A light plastic cover sits over the autopilot on a drone's top plate. I need the piece that holds one end of it down; there are two per aircraft, 300 a year.

Set the datum on the plate, midway between two M3 bolts that are 30 apart. The bolts come down through a metal strip, 40 x 8, that lies on top of your piece. The inner face of the cover's end wall stands upright 23.6 inboard of the bolts. The wall's lower edge is 8 above the plate, so your piece can pass under it; from 15.2 above the plate the inner face leans inboard. Two M3 screws come through that wall, which is 1.6 thick, 14 apart and 11.5 above the plate; they are 6 long. The cover comes off often, so the threads must last.

An equipment tray begins 31 inboard of the bolts, and a switch 11 outboard. Loads are only wind and handling. It is used outdoors.

With light loads and 300 a year, this doesn't earn a mould. It is printed in PA12 powder, which makes foot and post in one piece.

The foot is a plate 40 wide and 2.5 thick. It runs from 6 outboard of the bolts to 29.6 inboard, which leaves 1.4 to the tray and 5 to the switch. It carries the strip over its full width.

A post 26 wide, 15 high and 6 thick stands with its outer face against the cover's wall. Screws cut straight into nylon would wear with frequent removal, so two 4 mm holes take threaded M3 inserts, melted in. The holes go right through the post: an insert is 4 long, the screw reaches 4.4 past the wall, and its tip needs somewhere to go.

The model, in build123d:

```python
"""Cover foot. Bolted to the upper plate; the cover's skirt is screwed to its post.

The origin lies on the plate, 89 inboard of the datum between the bolts; +Y points outboard.
"""

from build123d import *

M3_CLEAR = 3.4
COVER_WALL = 1.6
COVER_RIM = [(41, -67), (48, -55), (48, -28), (43, 16), (48, 28), (44, 40), (48, 47), (48, 55), (41, 67)]
COVER_END = COVER_RIM[-1][1]
FOOT_SCREW = (15, 89)
FOOT_WIDTH = 40
FOOT = 2.5
FOOT_POST = (26, 6, 15)
COVER_SCREW = (7, 11.5)
INSERT_D = 4
BASE = (Align.CENTER, Align.CENTER, Align.MIN)
UP = (0, 0, 1)
SOUTH = (0, -1, 0)
SIDES = (1, -1)


def drilled(at, way, d, depth):
    with Locations(Plane(at, z_dir=way)):
        Cylinder(d / 2, depth, align=BASE, mode=Mode.SUBTRACT)


def block(xs, ys, zs, mode=Mode.ADD):
    with Locations((min(xs), min(ys), min(zs))):
        Box(abs(xs[1] - xs[0]), abs(ys[1] - ys[0]), abs(zs[1] - zs[0]), align=Align.MIN, mode=mode)


face = COVER_END - COVER_WALL
with BuildPart() as foot:
    with BuildSketch():
        with Locations((0, face - FOOT_POST[1])):
            RectangleRounded(FOOT_WIDTH, FOOT_SCREW[1] + 6 - face + FOOT_POST[1], 3, align=(Align.CENTER, Align.MIN))
    extrude(amount=FOOT)
    block((-FOOT_POST[0] / 2, FOOT_POST[0] / 2), (face - FOOT_POST[1], face), (0, FOOT_POST[2]))
    for s in SIDES:
        drilled((s * FOOT_SCREW[0], FOOT_SCREW[1], 0), UP, M3_CLEAR, FOOT)
        drilled((s * COVER_SCREW[0], face, COVER_SCREW[1]), SOUTH, INSERT_D, FOOT_POST[1])

result = foot.part
```
